Design the front half of a ball-shaped camera housing that tilts inside a yoke. Datum: the ball's centre, with z along the lens and x along the tilt axis.

- Rear half: meets this part at z = 0, with a recess 70.5 mm in diameter and 1 deep. Its four M1.6 screws arrive at x = ±18.25, y = ±26.6.
- Side caps: seams at x = ±22.4. Their spigots are 52.14 mm in diameter and end at ±21.6. On each side three M1.6 screws enter this half on a 23.8 mm radius, at 0° and ±60° from z, and reach in to ±19.1.
- Camera parts that pass through the sides stay within 20.5 mm of the tilt axis.
- Window frame: spigot 27.94 mm in diameter and 2.2 long, flange 31.6 mm, seated at z = 32.8.
- The yoke leaves 38 mm from the centre.
- A hand may press with 50 N. Dusty air.
- 400 a year.

I choose a ball of 36.5 mm radius, 1.5 mm inside the yoke's limit. The dome and the 28 mm window bore are turned in 6061-T6, so they share an axis; the hollow and the sides are milled. At this volume a die would not pay.

The wall is 1.1 mm, and about half that under two shallow grooves outside. The side screws need more, so the hollow stops at x = ±19.1 and leaves flanges 2.5 mm thick, which the screws fill to the end. The side openings are 43.2 mm, 1.1 mm clear of the camera parts all round. Four bosses of 2.8 mm radius take the rear screws, and a 1 mm register, 0.06 mm under size, centres the two halves. Inside edges have a radius for the cutter: 4 mm along the dome and 5 mm in the hollow's upright corners.

A flat at z = 32.8 is 32 mm wide and seats the window frame. It has a price: the flat cuts into the dome, and at the bore's edge only 0.3 mm of wall is left. The bonded frame has to support that rim, and I would press-test it there first.

CAD program (build123d, mm):

```python
"""Front shell."""

import math
from dataclasses import dataclass
from build123d import *

@dataclass(frozen=True)
class Thread:
    d: float
    pitch: float
    core: float
    clear: float


M16 = Thread(1.6, 0.35, 1.25, 1.8)
TAP_DEPTH = 3.6
SLIP = 0.06
EDGE = 0.3
POD_R = 36.5
POD_SEAM = 22.4
BAND_X, BAND_W, BAND_H = 13, 1, 0.5
SHELL_SCREWS = (36.5, 53.2)
SIDE_SCREW_R = 23.8
SIDE_SCREWS = 6
POD_WALL, CAVITY_W, CAVITY_R, CAVITY_CORNER, CAVITY_FILLET, SHELL_BOSS_R = 1.1, 38.2, 34.3, 5, 4, 2.8
REGISTER_D = 70.5
REGISTER_H = 1
FLANGE_TAP = 4.5
SPIGOT_D = 52.2
SPIGOT_H = 0.8
SIDE_OPENING_D = 43.2
CAP_INSIDE = POD_SEAM - SPIGOT_H
NOSE_Y = 32.8
NOSE_D = 28
FLIP = Rot(0, 180, 0)
UP = (Align.CENTER, Align.CENTER, Align.MIN)
DOWN = (Align.CENTER, Align.CENTER, Align.MAX)


def polar(radius, angles):
    return [(radius * math.cos(math.radians(a)), radius * math.sin(math.radians(a))) for a in angles]


def corners(width, depth):
    return [(i * width / 2, j * depth / 2) for i, j in ((-1, -1), (1, -1), (1, 1), (-1, 1))]


def at(points, z):
    return [Pos(x, y, z) for x, y in points]


def on_ball(x, radius=POD_R):
    """Radius of a ball's circle at x from its centre."""
    return math.sqrt(radius ** 2 - x ** 2)


SIDE_HOLES = polar(SIDE_SCREW_R, range(30, 360, 360 // SIDE_SCREWS))


def level(z):
    return Plane.XY.offset(z)


def half_section(*points):
    with BuildSketch(Plane.XZ) as sketch:
        Polygon(*points, align=None)
    return sketch.sketch


def rim(piece, d, z):
    """The circular edges of that diameter at that height."""
    circles = piece.edges().filter_by(GeomType.CIRCLE)
    return [e for e in circles if abs(2 * e.radius - d) < 0.005 and abs(e.arc_center.Z - z) < 0.005]


def disc(d, z0, z1, mode=Mode.ADD):
    with Locations((0, 0, z0)):
        Cylinder(d / 2, z1 - z0, align=UP, mode=mode)


def drilled(places, d, depth):
    with Locations(*places):
        Cylinder(d / 2, depth, align=DOWN, mode=Mode.SUBTRACT)


def tapped(places, thread=M16, depth=TAP_DEPTH):
    drilled(places, thread.core, depth + 2 * thread.pitch)
    drilled(places, thread.d, depth)


def cavity_outline():
    with BuildSketch(level(-2 * REGISTER_H)) as sketch:
        Circle(CAVITY_R)
        Rectangle(CAVITY_W, 2 * POD_R, mode=Mode.INTERSECT)
        with Locations(*corners(*SHELL_SCREWS)):
            Circle(SHELL_BOSS_R, mode=Mode.SUBTRACT)
        fillet(sketch.vertices(), CAVITY_CORNER)
    return sketch.sketch


def shell_cavity():
    """The room in a shell: a ball between two flanges, with a cutter's fillet all round."""
    with BuildPart() as cavity:
        extrude(cavity_outline(), amount=2 * POD_R)
        Sphere(POD_R - POD_WALL, rotation=(0, 90, 0), mode=Mode.INTERSECT)
        fillet(cavity.faces().filter_by(GeomType.SPHERE).edges(), CAVITY_FILLET)
    return cavity.part


def pod_shell():
    """What the front and the rear shell have in common."""
    add(shell_cavity(), mode=Mode.SUBTRACT)
    groove = on_ball(BAND_X) - BAND_H
    for side in (Rot(0, 90, 0), Rot(0, -90, 0)):
        axis = Axis.Z.located(side)
        revolve(side * half_section((0, BAND_X), (SIDE_OPENING_D / 2, BAND_X), (SIDE_OPENING_D / 2, CAP_INSIDE),
                                    (SPIGOT_D / 2, CAP_INSIDE), (SPIGOT_D / 2, POD_SEAM), (POD_R, POD_SEAM),
                                    (POD_R, POD_R + 1), (0, POD_R + 1)), axis, mode=Mode.SUBTRACT)
        revolve(side * half_section((groove, BAND_X - BAND_W / 2), (POD_R, BAND_X - BAND_W / 2),
                                    (POD_R, BAND_X + BAND_W / 2), (groove, BAND_X + BAND_W / 2)), axis, mode=Mode.SUBTRACT)
        drilled([side * Rot(0, 0, 90) * place for place in at(SIDE_HOLES, CAP_INSIDE)], M16.d, FLANGE_TAP)


with BuildPart() as shell:
    Sphere(POD_R, arc_size1=0, align=UP)
    disc(REGISTER_D - SLIP, -REGISTER_H, 0)
    chamfer(rim(shell, REGISTER_D - SLIP, -REGISTER_H), EDGE)
    pod_shell()
    disc(2 * POD_R, NOSE_Y, POD_R, Mode.SUBTRACT)
    disc(NOSE_D, 0, POD_R, Mode.SUBTRACT)
    tapped([place * FLIP for place in at(corners(*SHELL_SCREWS), -REGISTER_H)])

result = shell.part
```
